Design the small bracket that joins a diagonal brace to a desk's leg, 20,000 a year.

Datum: the centre of an M8 threaded seat, 15 mm across, on the leg's vertical inner side. The bracket lies on this seat under a button-head bolt, whose head is 14 mm across. The brace rises inward at 40° from the vertical. Its lower end is pressed flat, 24.4 mm wide and 2.4 mm thick. The centre of that end is 17.6 mm above the datum and 5.5 mm out from the seat. The bracket goes against the flat's upper, leg-side face and is welded there over 15 mm.

The brace pulls or pushes with 340 N along its axis. The bracket can be touched from the seat, so no sharp corners.

The job is to turn a vertical face into one at 40°, so the ear is a strip with a single bend. It is S235, 3 mm thick and 26 mm wide, pierced and blanked in one stroke and then bent. The width gives the 24.4 mm brace a full bed.

The bend is 17 mm above the bolt. That leaves about 8 mm between the bolt's head and the start of the curve, so the head sits flat. Beyond the bend, 18 mm of strip covers the 15 mm lap.

The brace's line crosses the strip about 13 mm from the bolt. At the 9 mm hole, without counting on the bolt's head, that gives 340 N x sin 40° x 13 mm / 25.5 mm³ = 111 MPa, under half the yield stress. The lower corners are rounded to 8 mm, the upper ones to 3 mm.

The part in CadQuery (millimetres):

```python
"""Brace ear, drawn lying flat: the origin is the datum, +X is up on the desk and +Z points out from the seat."""

from math import cos, radians, sin, tan
import cadquery as cq

CLEAR = {6: 6.6, 8: 9}  # ISO 273 medium holes
PLATE_T, PLATE_R, BEND_R = 3, 3, 3
BRACE_LEAN = 40
EAR_W, EAR_TIP_R, EAR_HOLE, EAR_KNEE = 26, 8, 14, 17
LAP_FROM, LAP_L = 3, 15  # the ear is a stamping spot-welded behind the pressed end, not kinked and trimmed from it

lean = radians(BRACE_LEAN)
run = LAP_FROM + LAP_L
end_x, end_z = EAR_KNEE + run * cos(lean), PLATE_T / 2 + run * sin(lean)
dx, dz = PLATE_T / 2 * sin(lean), PLATE_T / 2 * cos(lean)
knee_shift = PLATE_T / 2 * tan(lean / 2)

# side profile with sharp knees, extruded to the full width
strap = (
    cq.Workplane("XZ")
    .polyline([
        (-EAR_HOLE, 0),
        (EAR_KNEE + knee_shift, 0),
        (end_x + dx, end_z - dz),
        (end_x - dx, end_z + dz),
        (EAR_KNEE - knee_shift, PLATE_T),
        (-EAR_HOLE, PLATE_T),
    ])
    .close()
    .extrude(EAR_W / 2, both=True)
)

# bend, outside and inside
strap = (
    strap.edges("|Y")
    .edges(cq.selectors.NearestToPointSelector((EAR_KNEE + knee_shift, 0, 0)))
    .fillet(BEND_R + PLATE_T)
)
strap = (
    strap.edges("|Y")
    .edges(cq.selectors.NearestToPointSelector((EAR_KNEE - knee_shift, 0, PLATE_T)))
    .fillet(BEND_R)
)

# rounded corners at both ends
strap = strap.faces("<X").edges("|Z").fillet(EAR_TIP_R)
strap = strap.faces(">X").edges("not |Y").fillet(PLATE_R)

# bolt hole
result = strap.cut(cq.Workplane("XY").circle(CLEAR[8] / 2).extrude(PLATE_T))
```
